This link joins the shoulder and elbow of a 10 kg robot arm, on one side only. Datum: the shoulder drive's output face, on its axis.

- Shoulder output: 96 mm spigot, 16 M6 on 122 mm; peak 480 N m.
- Elbow output: parallel axis 465 mm away, face 3 mm further inboard; 62 mm spigot, 16 M4 on 77 mm; peak 178 N m.
- Each output also has a dowel hole, 6 mm at the shoulder and 4 mm at the elbow, on its screw circle midway between two screws.
- Both neighbours end 27 mm inboard of the datum, with radii of 107 and 71 mm. The drives' fixed rings, 170 and 110 mm across, stand out of them and reach with their screw heads to 17 and 13 mm inboard. Clear all of these by 1 mm.
- A 17 mm harness runs inside from joint to joint. The drives' screws are driven from outboard.
- Shoulder stop: a fixed lug, 38° wide at radii 127 to 152 mm, hangs straight down, 34 to 96 mm inboard. Meet it through 20 mm pads at 141° each way from upright.
- Elbow stop: a 28° lug at radii 56 to 64.5 mm reaches to 7.5 mm inboard, and points to the shoulder at 0°. Stop it through pads just past +70° and -200°, counted anticlockwise as seen from outboard.
- IP54; 400 a year.

The link must be stiff, light and hollow. I make it a closed box beam between two round hubs, sand cast in A356 round one core. Both joint faces are milled in one set-up, which keeps the axes parallel.

The beam is 86 mm thick and tapers from 206 to 140 mm in width, with 5.5 mm walls. Just outside the shoulder hub its section modulus is about 130,000 mm³, so 480 N m gives about 4 MPa. Casting and stiffness set the wall, not strength.

The webs on the drives are 14 and 10 mm thick. Windows of 64 x 46 mm lead the harness from hub to beam, and both hubs are open outboard for the screws. Flat covers on foam gaskets, held by six and four M4 screws, then close them.

Met slowly at the drive's peak, the shoulder stop takes 480 / 0.1395 = 3.4 kN; the weight of arm and load, which at full reach and level asks 229 N m of the shoulder and 89 of the elbow, adds up to 89 + (229 - 89) x sin 141° = 177 N m there, which makes 657 / 0.1395 = 4.7 kN. Its lug reaches inboard over the neighbour, so the wall behind it is thickened to 11 mm as far as the hub. The elbow's pads sit in milled seats on a lug inside the other hub.

The model, in CadQuery:

```python
"""Upper arm. The origin lies on the shoulder's axis, J2, 176 inboard of the brief's datum; y points inboard, and z to the elbow's axis, J3.

The turret is the neighbour at the shoulder, and the reducers are the drives' gears.
"""

import math
import cadquery as cq

ARM_LENGTH = 465        # J2 to J3
FOREARM_ASIDE = 45      # the elbow's own origin lies this far outboard of the arm's
SEAM = 1.5              # gap between two links
MARK = (3, 12, 2)       # index marks: width, length, depth
DRAFT = 1.5             # of cast faces that run along the pull
STOCK = 2.5             # on cast faces that are machined
LEAD_IN = 0.5           # chamfer at pilots and seats
PITCH = {3: 0.5, 4: 0.7, 5: 0.8, 6: 1, 8: 1.25, 16: 1.5}        # M16 is a fine thread
TAP_DRILL = {3: 2.5, 4: 3.3, 5: 4.2, 6: 5, 8: 6.8, 16: 14.5}
CLEAR = {3: 3.4, 4: 4.5, 5: 5.5, 6: 6.6}
CAP_HEAD = {3: (5.5, 2.5), 4: (7, 3), 5: (8.5, 4), 6: (10, 5), 8: (13, 6)}      # ISO 4762: head, key
PIN_LENGTH = {3: 8, 4: 10, 5: 12, 6: 16}                            # diamond dowels that clock the reducers
PIN_PLAY = 0.5
DRILL_POINT = 140
BARREL_R = 107
TURRET_END = -149
LUG_R = (127, 152)
ELBOW_R = 71
HUB_IN, HUB_OUT = TURRET_END - SEAM, -257
BEAM_IN, BEAM_OUT, BEAM_WALL = -165, -251, 5.5
BEAM_MID = (BEAM_IN + BEAM_OUT) / 2
BEAM_HALF = (103, 70)               # half width at J2 and at J3
BEAM_BEVEL, HUB_BLEND = (19, 14), 5
BEAM_WAY = (64, 46)                 # harness windows from the hubs into the beam
HUB_RIM = (89, 57, 16)              # inner radius of the shoulder's and the elbow's rim, depth
HUB_FLAT = (105.5, -216, -238)      # datum flat under the shoulder hub: distance, its end, its hole
STOP_HALF, STOP_END = 20, -117      # the padded J2 lug: half angle over its buffers, which are met at 141 degrees; its end
STOP_BACKING = (110, 180, 5.5, 25)  # the beam's wall is thickened behind that lug, from the hub on: width, end, height, corner
J2_BUFFER = (24, 28, 20)
J3_LUG = (-1, 27)                   # in the elbow hub: the angles of its flanks
J3_BUFFER_R, J3_BUFFER_H = (56.5, 65), 20
J3_BUFFER_ARCS = (4.7, 28.5)        # nylon and polyurethane on those flanks, in degrees: met at 70.3 forward and 200.5 backward
J3_BUFFER_SEAT = (1.5, 3)           # its floor, over the reducer's face; its corner


class Reducer:
    """A hollow strain wave unit. z runs from its seat toward its output."""

    def __init__(self, out_d, out_h, out_pcd, spigot_d, thread, out_web):
        self.out_d = out_d          # output, with 16 tapped holes
        self.out_h = out_h
        self.out_pcd = out_pcd
        self.spigot_d = spigot_d
        self.thread = thread
        self.out_web = out_web      # of the casting that it drives


TIE_REACH = 5.5
BUNDLE = {"J2": 16}     # as the ties close: a little under the packed leads, which measure 16.7
TIE_ASIDE = {joint: d / 2 + TIE_REACH for joint, d in BUNDLE.items()}
R40 = Reducer(135, 54, 122, 96, 6, 14)
R25 = Reducer(85, 36, 77, 62, 4, 10)


def tan(angle):
    return math.tan(math.radians(angle))


def polar(r, angle):
    return r * math.cos(math.radians(angle)), r * math.sin(math.radians(angle))


def circle_of(count, pcd, first=0):
    return [polar(pcd / 2, first + 360 * k / count) for k in range(count)]


def across_y(y, way=-1, z=0):
    return cq.Plane((0, y, z), (1, 0, 0), (0, way, 0))


def offset(plane, distance):
    return cq.Plane(plane.origin + plane.zDir * distance, plane.xDir, plane.zDir)


def reverse(plane):
    return cq.Plane(plane.origin, plane.xDir, plane.zDir * -1)


def outline(points):
    """A polygon; a third number rounds that corner."""
    wire = cq.Wire.makePolygon([cq.Vector(p[0], p[1], 0) for p in points], close=True)
    for u, v, r in (p for p in points if len(p) == 3):
        wire = wire.fillet2D(r, cq.selectors.NearestToPointSelector((u, v, 0)).filter(wire.Vertices()))
    return wire


def oblong(u0, u1, v0, v1, r=0):
    corners = [(u0, v0), (u1, v0), (u1, v1), (u0, v1)]
    return outline([(*p, r) for p in corners] if r else corners)


def sector(radii, middle, half, corner=0, inset=0):
    """inset draws both flanks in, each parallel to itself."""
    inner, outer = [
        [polar(r, middle + side * (half - math.degrees(math.asin(inset / r)))) for side in (-1, 0, 1)]
        for r in radii
    ]
    wire = (
        cq.Workplane()
        .moveTo(*inner[0])
        .lineTo(*outer[0])
        .threePointArc(outer[1], outer[2])
        .lineTo(*inner[2])
        .threePointArc(inner[1], inner[0])
        .close()
        .val()
    )
    return wire.fillet2D(corner, wire.Vertices()) if corner else wire


def drawn(wire, plane):
    return cq.Workplane(plane).add(wire.moved(cq.Location(plane))).toPending()


def prism(wire, plane, h0, h1):
    """The outline on the plane, drawn out from h0 to h1 along its normal."""
    return drawn(wire, offset(plane, h0)).extrude(h1 - h0)


def ruled(*sections):
    """A ruled loft through outlines, each given with its plane."""
    wires = [wire.moved(cq.Location(plane)) for wire, plane in sections]
    return cq.Workplane(obj=cq.Solid.makeLoft(wires, True))


def revolved(points, plane=cq.Plane.XY()):
    """The section (radius, height), turned about the plane's normal."""
    section = cq.Plane(plane.origin, plane.xDir, plane.yDir * -1)
    return drawn(outline(points), section).revolve(360, (0, 0, 0), (0, 1, 0))


def rod(r, h0, h1, plane):
    return revolved([(0, h0), (r, h0), (r, h1), (0, h1)], plane)


def bored(d, depth, plane):
    """A bore below the plane, with its lead-in."""
    return revolved([(0, 0), (d / 2 + LEAD_IN, 0), (d / 2, -LEAD_IN), (d / 2, -depth), (0, -depth)], plane)


def blend(body, feature, radius):
    """Joins the feature to the body, and rounds the edges in which they meet."""
    known = cq.Compound.makeCompound(body.edges().vals() + feature.edges().vals())
    return (
        body.union(feature)
        .edges()
        .filter(lambda e: cq.Vertex.makeVertex(*e.positionAt(0.5).toTuple()).distance(known) > 0.01)
        .fillet(radius)
    )


class Holes:
    """A pattern of holes that enter at a plane, against its normal. Threads are drawn plain."""

    def __init__(self, plane, points, d, depth, tapped=False, blind=False):
        self.plane = plane
        self.points = points
        self.d = d
        self.depth = depth
        self.tapped = tapped
        self.blind = blind

    @property
    def drill_depth(self):
        return self.depth + (2 * PITCH[self.d] if self.tapped and self.blind else 0)


def drill(body, *patterns):
    for holes in patterns:
        r = holes.d / 2
        core = TAP_DRILL[holes.d] / 2 if holes.tapped else r
        bottom = [(0, -holes.depth)]
        if holes.blind:
            bottom = [(0, -holes.drill_depth - core / tan(DRILL_POINT / 2))]
            if holes.tapped:
                bottom = [(core, -holes.depth), (core, -holes.drill_depth), *bottom]
        hole = revolved([(0, 0), (r, 0), (r, -holes.depth), *bottom]).val()
        seats = [cq.Location(holes.plane) * cq.Location((u, v, 0)) for u, v in holes.points]
        body = body.cut(cq.Compound.makeCompound([hole.moved(seat) for seat in seats]))
    return body


def index_mark(plane, r, angle, length=MARK[1]):
    """A round-bottomed groove in a barrel of radius r, from the end face at the plane."""
    width, _, depth = MARK
    start, end = r - depth, r + 1.5 * width
    return (
        cq.Workplane(plane)
        .transformed(rotate=(0, 0, angle))
        .center((start + end) / 2, 0)
        .slot2D(end - start, width)
        .extrude(-length)
    )


J2_SEAT = cq.Plane((0, -122, 0), (0, 0, -1), (0, -1, 0))                        # in the turret
J2_OUT = offset(J2_SEAT, R40.out_h)                                             # in the upper arm
J3_SEAT = across_y(-92)                                                         # in the elbow
J3_OUT = across_y(J3_SEAT.origin.y - R25.out_h - FOREARM_ASIDE, z=ARM_LENGTH)   # in the upper arm
OUTPUT_PIN = 101.25                                                             # the angle of the dowel in a reducer's output


def pin_hole(plane, pcd, angle, d, play=PIN_PLAY):
    """Half of a dowel that clocks a reducer, between two of its screws"""
    return Holes(plane, [polar(pcd / 2, angle)], d, PIN_LENGTH[d] / 2 + play, blind=True)


def output_pin_hole(reducer, out):
    return pin_hole(reverse(out), reducer.out_pcd, -OUTPUT_PIN, reducer.thread)


def output_holes(reducer, out):
    return Holes(offset(out, reducer.out_web), circle_of(16, reducer.out_pcd), CLEAR[reducer.thread], reducer.out_web)


def head_seat_d(reducer):
    return reducer.out_pcd + CAP_HEAD[reducer.thread][0] + 4


def machine_output(body, reducer, out, face_d, depth):
    """The pilot bore, both faces and the screw ring of the web that a reducer drives"""
    body = (
        body.cut(rod(face_d / 2, -depth, 0, out))
        .cut(rod(head_seat_d(reducer) / 2, reducer.out_web, reducer.out_web + STOCK + 1, out))
        .cut(bored(reducer.spigot_d, reducer.out_web, reverse(out)))
    )
    return drill(body, output_holes(reducer, out), output_pin_hole(reducer, out))


SHOULDER_HOLES = Holes(across_y(HUB_OUT), circle_of(6, 196, 90), 4, 9, tapped=True, blind=True)
ELBOW_HUB_HOLES = Holes(across_y(HUB_OUT, z=ARM_LENGTH), circle_of(4, 128, 45), 4, 9, tapped=True, blind=True)
DATUM_HOLE = Holes(cq.Plane((0, HUB_FLAT[2], -HUB_FLAT[0]), (1, 0, 0), (0, 0, -1)), [(0, 0)], 6, 6, blind=True)
ARM_EARTH_HOLE = Holes(offset(J2_OUT, R40.out_web), [polar(R40.out_pcd / 2, 11.25)], 4, R40.out_web, tapped=True)      # between two screws of J2
ARM_POST_HOLE = Holes(offset(J2_OUT, R40.out_web), [(-59.5, -TIE_ASIDE["J2"])], 4, R40.out_web, tapped=True)           # likewise, for the tie that holds the harness
BUFFER_Y = STOP_END - J2_BUFFER[1] / 2
BUFFER_SEATS = [
    cq.Location((0, 0, 0), (0, 1, 0), side * STOP_HALF)
    * cq.Location((-side * (J2_BUFFER[2] + (BUFFER_Y - BEAM_IN + 1) * tan(1)), BUFFER_Y, sum(LUG_R) / 2))
    * cq.Location((0, 0, 0), (0, 0, 1), side)
    * cq.Location((0, 0, 0), (0, 1, 0), side * 90)
    for side in (-1, 1)
]
BUFFER_HOLES = [Holes(offset(cq.Plane(seat), 0.5), [(0, 0)], 5, 13.5, tapped=True, blind=True) for seat in BUFFER_SEATS]
HUB_WALL = (6.5, 5)     # shoulder, elbow


def beam_section(z, inset=0):
    half = BEAM_HALF[0] + (BEAM_HALF[1] - BEAM_HALF[0]) * z / ARM_LENGTH - inset
    thick = (BEAM_IN - BEAM_OUT) / 2 - inset
    side = thick - BEAM_BEVEL[1] + inset / 2
    quarter = [(half - side * tan(DRAFT), side, 5), (half - BEAM_BEVEL[0] + inset / 2, thick, 5)]
    right = [*[(x, -y, r) for x, y, r in quarter[::-1]], (half, 0), *quarter]
    left = [(-p[0], -p[1], *p[2:]) for p in right]
    return outline([*right, *left]), cq.Plane((0, BEAM_MID, z), (1, 0, 0), (0, 0, 1))


def beam(inset=0):
    return ruled(beam_section(0, inset), beam_section(ARM_LENGTH, inset))


def hub(r, z):
    """A hub, drafted from the middle of the beam toward both ends."""
    crest = BEAM_MID + 1
    ends = [(r + 0.5 - abs(y - crest) * tan(1), y) for y in (HUB_OUT, crest, HUB_IN)]
    return revolved([(0, HUB_OUT), *ends, (0, HUB_IN)], cq.Plane((0, 0, z), (0, 0, 1 if z else -1), (0, 1, 0)))


def stop_lug():
    """It reaches over the turret's barrel, and meets the lug there at both ends of J2."""
    fall = (STOP_END - BEAM_IN) * tan(1)
    root = sector(LUG_R, 90, STOP_HALF, 3, J2_BUFFER[2])
    tip = sector((LUG_R[0] + fall, LUG_R[1] - fall), 90, STOP_HALF, 3, J2_BUFFER[2] + fall)
    return ruled((root, across_y(BEAM_IN - 1)), (tip, across_y(STOP_END)))


def arm_skin():
    skin = blend(beam(), hub(BARREL_R, 0), HUB_BLEND)
    skin = blend(skin, hub(ELBOW_R, ARM_LENGTH), HUB_BLEND)
    return blend(skin, stop_lug(), HUB_BLEND)      # the lug's root


def hub_room(reducer, out, r, rim, reach):
    web, bore = reducer.out_web + STOCK, reducer.spigot_d / 2 - STOCK
    start, end = out.origin.y - HUB_IN - reach, out.origin.y - HUB_OUT
    return revolved([(0, start), (r, start), (r, -STOCK, 3), (bore, -STOCK), (bore, web), (r, web, 4), (r, end - HUB_RIM[2], 4),
                     (rim, end - HUB_RIM[2]), (rim, end + reach), (0, end + reach)], out)


def stop_backing():
    """It carries the stop lug's moment into the hub, and slopes down to the wall all round"""
    width, end, height, corner = STOP_BACKING
    slope = height * tan(60)
    foot = oblong(-width / 2, width / 2, 0, end, corner)
    top = oblong(-width / 2 + slope, width / 2 - slope, slope, end - slope, corner - slope)
    wall = across_y(BEAM_IN - BEAM_WALL)
    return ruled((foot, wall), (top, offset(wall, height)))


def arm_room(reach=1):
    """Both hubs and the beam between them, carried out through each opening by reach"""
    way_out = HUB_OUT + HUB_RIM[2] + 2
    way = oblong(-BEAM_WAY[0] / 2, BEAM_WAY[0] / 2, way_out, way_out + BEAM_WAY[1], 12)
    j3_lug = sector((J3_BUFFER_R[0] + 0.5, ELBOW_R), sum(J3_LUG) / 2, (J3_LUG[1] - J3_LUG[0]) / 2 + 2)
    return (
        beam(BEAM_WALL)
        .cut(rod(BARREL_R, 0, 300, across_y(0)))
        .cut(rod(ELBOW_R, 0, 300, across_y(0, z=ARM_LENGTH)))
        .cut(stop_backing())
        .union(prism(way, cq.Plane.XY(), 0, ARM_LENGTH))
        .union(hub_room(R40, J2_OUT, BARREL_R - HUB_WALL[0], HUB_RIM[0], reach))
        .union(hub_room(R25, J3_OUT, ELBOW_R - HUB_WALL[1], HUB_RIM[1], reach))
        .cut(prism(j3_lug, across_y(0, z=ARM_LENGTH), -HUB_IN + 1.5, -J3_OUT.origin.y))
        .cut(rod(9, 0, -14, DATUM_HOLE.plane))
    )


def j3_buffer_seat(k):
    """k: 0 the forward one, 1 the backward one. The seat is longer than its buffer, and open toward the axis."""
    arc, way = J3_BUFFER_ARCS[k] + 5, 2 * k - 1
    return sector((J3_BUFFER_R[0] - 5, J3_BUFFER_R[1]), J3_LUG[k] + way * arc / 2, arc / 2, J3_BUFFER_SEAT[1] + 0.1)


J3_BUFFER_FLOOR = across_y(J3_OUT.origin.y + J3_BUFFER_SEAT[0], z=ARM_LENGTH)

arm = arm_skin().cut(arm_room())
arm = machine_output(arm, R40, J2_OUT, R40.out_d + 6, STOCK + 1)
arm = machine_output(arm, R25, J3_OUT, R25.out_d + 6, STOCK + 1)
arm = arm.cut(prism(oblong(-30, 30, -BARREL_R - 5, -HUB_FLAT[0]), across_y(0), -HUB_FLAT[1], -HUB_OUT))
for k in (0, 1):
    arm = arm.cut(prism(j3_buffer_seat(k), J3_BUFFER_FLOOR, 0, -J3_BUFFER_H - 1))
arm = drill(arm, SHOULDER_HOLES, ELBOW_HUB_HOLES, DATUM_HOLE, ARM_EARTH_HOLE, ARM_POST_HOLE, *BUFFER_HOLES)
arm = arm.cut(index_mark(across_y(HUB_IN, 1), BARREL_R - 0.5, 180))
arm = arm.cut(index_mark(across_y(HUB_IN, 1, ARM_LENGTH), ELBOW_R - 0.5, 180))

result = arm
```
